- Closes the underside of a model servo and supports its circuit board. Datum: z from the servo's floor, x from the middle toward the lead.
- Meets the body at z 5: outside 39.9 x 19.8 mm, inside 37.9 x 17.8 mm. A boss round each screw fills the body's corners beyond x ±15.8, y ±5.75.
- Four screws at x ±17.75, y ±7.7: 2 mm thread, 1.7 mm plain shank through the cover, head 3.5 x 1.3 mm, seated at z 1.6. Nothing may stand below the floor.
- Board 30.8 x 17.2 mm, underside z 4.0, with parts hanging below it. The motor's tail reaches z 2.7.
- A rubber lead sleeve, 7 mm wide, crosses the seam at the +x end and must be pressed shut.
- Two ribs inside the body at the -x end, y ±4, start at z 6.3. Use them if you like: the cover must fit one way only.
- Drops of 0.5 m, -10 to 50 °C.
- 30,000 pieces yearly.

A shallow tray in PA6-GF30, moulded, with a 1 mm floor, which leaves 3 mm under the board for its parts.

The corners are recessed 1.6 mm for the screw heads, which leaves each head 0.3 mm inside the floor. The floor steps up over each recess to keep 1 mm of material round it. The clamp load goes through solid corner posts, 3.4 mm high from the screw head to the seam. Four ledges end at z 4.0 and catch the board's long edges, clear of the soldered parts.

Two tongues at each end locate the cover inside the body along x, with 0.05 mm of play a side. Across, the screws do so, with 0.25 mm a side between their 1.7 mm shanks and the 2.2 mm holes, for the tongues stop 0.4 mm short of the bosses. At the lead end they stand on both sides of the sleeve, and the flat rim between them presses the rubber. Those two are 3 mm high and the others 1 mm. Turned round, the tall pair would reach z 8 and strike the body's ribs at 6.3, so the cover cannot close the wrong way.

The model, in CadQuery:

```python
"""Bottom cover."""

import math
import cadquery as cq

LENGTH = 39.9
WIDTH = 19.8
CORNER_R = 0.8
EDGE_R = 0.3
Z_LOW_SEAM = 5.0
DRAFT = 0.5
COVER_DRAFT = 1.0
NOTCH_FROM = (15.6, 5.6)  # corner recesses for the screw heads
NOTCH_DEPTH = 1.6
FOOT_BEVEL = 18.0  # the cover's sides lean in between the recesses
WALL = 1.0
FLOOR = 1.0
RIB = 0.9
FIT = 0.05  # play of lips and pockets, a side
LIP_HEIGHT = 1.0
LIP_DRAFT = 3.0
KEY_TONGUE = 3.0  # height of the cover's tongues at the lead; the wrong way round they meet the body's ribs
SCREW_AT = (17.75, 7.7)
SCREW_BOSS_R = 1.95
SCREW_HOLE_D = 2.2
BOARD = (30.8, 17.2, 0.8)
BOARD_RIBS_X = (-3.0, 13.0)
BOARD_RIB_Y = 7.9
BOARD_PLAY = 0.2
Z_BOARD = Z_LOW_SEAM - BOARD_PLAY  # its upper face; the parts hang below
GROMMET_FLANGE = (7.0, 5.2, 1.0)
CORNERS = [(sx * SCREW_AT[0], sy * SCREW_AT[1]) for sx in (-1, 1) for sy in (-1, 1)]


def lean(height, angle=DRAFT):
    return height * math.tan(math.radians(angle))


def drafted(plan, z, height, angle=DRAFT):
    """A level sketch extruded up or down, its sides leaning in by the draft."""
    plane = cq.Plane((0, 0, z), (1, 0, 0), (0, 0, math.copysign(1, height)))
    return cq.Workplane(plane).placeSketch(plan).extrude(abs(height), taper=angle)


def case_plan(inset=0.0):
    return (
        cq.Sketch()
        .rect(LENGTH - 2 * inset, WIDTH - 2 * inset)
        .vertices()
        .fillet(CORNER_R - inset)
    )


def corner_blocks(near, far, radius, z, height):
    """Blocks in the four corners, from near to far, rounded toward the middle."""
    plan = (
        cq.Sketch()
        .push([((near[0] + far[0]) / 2, (near[1] + far[1]) / 2)])
        .rect(far[0] - near[0], far[1] - near[1])
        .reset()
        .vertices("<X and <Y")
        .fillet(radius)
    )
    block = drafted(plan, z, height, LIP_DRAFT)
    return block.mirror("YZ", union=True).mirror("XZ", union=True)


def room_plan():
    """The inside of the case, less the four screw bosses."""
    boss_x, boss_y = SCREW_AT[0] - SCREW_BOSS_R, SCREW_AT[1] - SCREW_BOSS_R
    inner_corners = cq.selectors.BoxSelector(
        (-boss_x - 0.1, -boss_y - 0.1, -1), (boss_x + 0.1, boss_y + 0.1, 1)
    )
    return (
        cq.Sketch()
        .rect(LENGTH - 2 * WALL, 2 * boss_y)
        .rect(2 * boss_x, WIDTH - 2 * WALL)
        .clean()
        .vertices(inner_corners)
        .fillet(SCREW_BOSS_R)
        .reset()
        .vertices(">X or <X or >Y or <Y")
        .fillet(EDGE_R)
    )


def cover_screw_holes():
    height = Z_LOW_SEAM - NOTCH_DEPTH
    pin = cq.Solid.makeCone(SCREW_HOLE_D / 2, SCREW_HOLE_D / 2 + lean(height), height)
    return (
        cq.Workplane("XY", origin=(0, 0, NOTCH_DEPTH))
        .pushPoints(CORNERS)
        .eachpoint(lambda loc: pin.moved(loc), True)
    )


def make_bottom_cover():
    inner_x, inner_y = LENGTH / 2 - WALL, WIDTH / 2 - WALL
    boss_y = SCREW_AT[1] - SCREW_BOSS_R
    side_height = Z_LOW_SEAM - NOTCH_DEPTH
    cover = drafted(case_plan(), Z_LOW_SEAM, -side_height, COVER_DRAFT)
    cover = cover.union(
        drafted(case_plan(lean(side_height, COVER_DRAFT)), NOTCH_DEPTH, -NOTCH_DEPTH, FOOT_BEVEL)
    )
    cover = cover.cut(drafted(room_plan(), Z_LOW_SEAM, FLOOR - Z_LOW_SEAM, COVER_DRAFT))

    # recesses for the screw heads, and the steps over them
    steps = corner_blocks(
        (NOTCH_FROM[0] - WALL, NOTCH_FROM[1] - WALL),
        (inner_x + WALL / 2, inner_y + WALL / 2),
        SCREW_BOSS_R + WALL,
        FLOOR,
        NOTCH_DEPTH + WALL - FLOOR,
    )
    recesses = corner_blocks(NOTCH_FROM, (LENGTH, WIDTH), SCREW_BOSS_R, 0, NOTCH_DEPTH)
    cover = cover.union(steps).cut(recesses).cut(cover_screw_holes())

    # ledges under the board
    ledges = (
        cq.Sketch()
        .push([(x, side * (inner_y + BOARD_RIB_Y) / 2) for x in BOARD_RIBS_X for side in (-1, 1)])
        .rect(WALL, inner_y - BOARD_RIB_Y + 4 * FIT)
    )
    cover = cover.union(drafted(ledges, FLOOR, Z_BOARD - BOARD[2] - FLOOR, COVER_DRAFT))

    # tongues that locate the cover along the body
    x_tongue, reach = inner_x - FIT - RIB / 2, boss_y - 2 * FIT - EDGE_R
    beside = reach - GROMMET_FLANGE[0] / 2 - 2 * FIT
    for end, tall in ((-1, LIP_HEIGHT), (1, KEY_TONGUE)):
        for z, height, wide, draft in (
            (FLOOR, Z_LOW_SEAM - FLOOR, RIB + 4 * FIT, DRAFT),
            (Z_LOW_SEAM, tall, RIB, COVER_DRAFT),
        ):
            plan = (
                cq.Sketch()
                .push([(end * x_tongue, side * (reach - beside / 2)) for side in (-1, 1)])
                .rect(wide, beside + wide - RIB)
            )
            cover = cover.union(drafted(plan, z, height, draft))
    return cover


result = make_bottom_cover()
```
